We need 500 a year of the upper half of a hand-closed clamp for 96-well PCR plates. It presses the plate's 118 x 78 mm deck flat and leaves the wells open. Take the centre of the deck's top face as datum.

The wells have 6.8 mm collars, 12 x 8 at 9 mm pitch, rising to z 5.5; hot, the end ones move out 0.3 mm. Four posts on the lower half guide this part: inner faces at x ±59.88 and y ±27.74, corner radius 1, tops at z 5.3. Finish level with them.

It carries four bought ball plungers, 3 mm diameter and 7 mm long, which must be replaceable. They point outwards at y ±37, z 2.9, with their mouths 0.1 mm short of the posts' x faces.

The outline is 127.76 x 85.48 mm, with the +x+y corner cut 6.5 mm at 45°. Hands press with 40 N and must find a grip to pull it off with 24 N. It is wiped with ethanol. Keep it under 110 g.

Flat pressure between the wells calls for a stiff perforated plate. 6061-T6, milled on both faces and anodised, gives that at about 84 g.

The plate is 5.3 mm thick over the deck, so it ends level with the posts and the collars stand 0.2 mm proud. Its 116 x 78 mm clamping pad is 0.5 mm lower than the 4.8 mm rim, which leaves room for fingernails under the edge.

The 96 holes are 7.8 mm, giving the collars 0.5 mm all round. Lead-ins open to 8.4 mm and keep 0.6 mm of land between holes. Corner notches clear the posts by 0.1 mm, with a 1.1 mm inside radius that an end mill can cut.

The plungers sit in flat-bottomed bores, 3.05 mm wide and 7 mm deep, so the floor sets them flush. Retaining compound rated for 150 °C holds them in. About 0.87 mm of metal remains above each bore. A 1.5 mm vent from below lets air out during fitting and, after heating, a pin in to lever out a worn plunger.

The part in CadQuery (millimetres):

```python
"""Top plate. Here z = 0 is the underside of the rim, 0.5 mm above the deck's top face."""

import cadquery as cq

LENGTH, WIDTH = 127.76, 85.48  # ANSI/SLAS 1 footprint
COLUMNS, ROWS, PITCH = 12, 8, 9  # ANSI/SLAS 4 well positions
CORNER_CUT = 6.5  # marks well A12
CORNER_R = 0.4
EDGE_BREAK = 0.2
POST_X, POST_Y = 4, 15
TOP = 4.8
PAD = 0.5  # the clamping face stands below the rim, which leaves a fingernail room under the tongues
PAD_L, PAD_W, PAD_R = 116, 78, 2
COLLAR_HOLE = 7.8  # leaves the plate room to grow when hot
COLLAR_LEAD, COLLAR_LEAD_ANGLE = 0.3, 60  # countersink where the collars enter
MOUTH_BREAK = 0.1
PLAY = 0.1  # to the posts, each way
NOTCH_R = 1.1
TONGUE_R = 1
NOTCH_X = LENGTH / 2 - POST_X - PLAY
TONGUE_Y = WIDTH / 2 - POST_Y - PLAY
DETENT_Y = 37
PLUNGER_L = 7
BORE_D = 3.05
VENT_D = 1.5  # lets the air out behind a plunger, and a pin in to lever a worn one out
VENT_X = NOTCH_X - PLUNGER_L
DETENTS = [(end, side * DETENT_Y) for end in (-1, 1) for side in (-1, 1)]
WELLS = [((column - (COLUMNS - 1) / 2) * PITCH, (row - (ROWS - 1) / 2) * PITCH)
         for row in range(ROWS) for column in range(COLUMNS)]


def footprint(height, length=LENGTH, width=WIDTH, cut=CORNER_CUT):
    """A rectangle with the corner at A12 cut off."""
    return (
        cq.Workplane("XY")
        .rect(length, width)
        .extrude(height)
        .edges("|Z")
        .edges(">(1, 1, 0)")
        .chamfer(cut)
    )


tongues = (
    cq.Workplane("XY")
    .rect(LENGTH, 2 * TONGUE_Y)
    .extrude(TOP)
    .edges("|Z")
    .fillet(TONGUE_R)
)
pad = (
    cq.Workplane("XY")
    .rect(PAD_L, PAD_W)
    .extrude(-PAD)
    .edges("|Z")
    .fillet(PAD_R)
)
notch_corners = cq.selectors.BoxSelector(
    (-NOTCH_X - 0.1, -TONGUE_Y - 0.1, TOP / 4),
    (NOTCH_X + 0.1, TONGUE_Y + 0.1, TOP * 3 / 4),
)

top = (
    footprint(TOP)
    .intersect(cq.Workplane("XY").rect(2 * NOTCH_X, WIDTH).extrude(TOP))
    .edges("|Z")
    .fillet(CORNER_R)
    .union(tongues)
    .edges(notch_corners)
    .fillet(NOTCH_R)
    .faces("|Z")
    .edges()
    .chamfer(EDGE_BREAK)
    .union(pad)
)
top = (
    top.faces("<Z")
    .workplane(origin=(0, 0, -PAD))
    .pushPoints(WELLS)
    .cskHole(COLLAR_HOLE, COLLAR_HOLE + 2 * COLLAR_LEAD, COLLAR_LEAD_ANGLE)
)
top = (
    top.faces("<Z")
    .workplane(origin=(0, 0, -PAD))
    .pushPoints([(end * VENT_X, y) for end, y in DETENTS])
    .hole(VENT_D, PAD + TOP / 2)
)
top = top.faces(">Z").edges(cq.selectors.RadiusNthSelector(-1)).chamfer(MOUTH_BREAK)

# Flat-bottomed bores for the plungers
for end, y in DETENTS:
    top = top.cut(
        cq.Workplane("YZ", origin=(end * NOTCH_X, y, TOP / 2))
        .circle(BORE_D / 2)
        .extrude(-end * PLUNGER_L)
    )

result = top
```
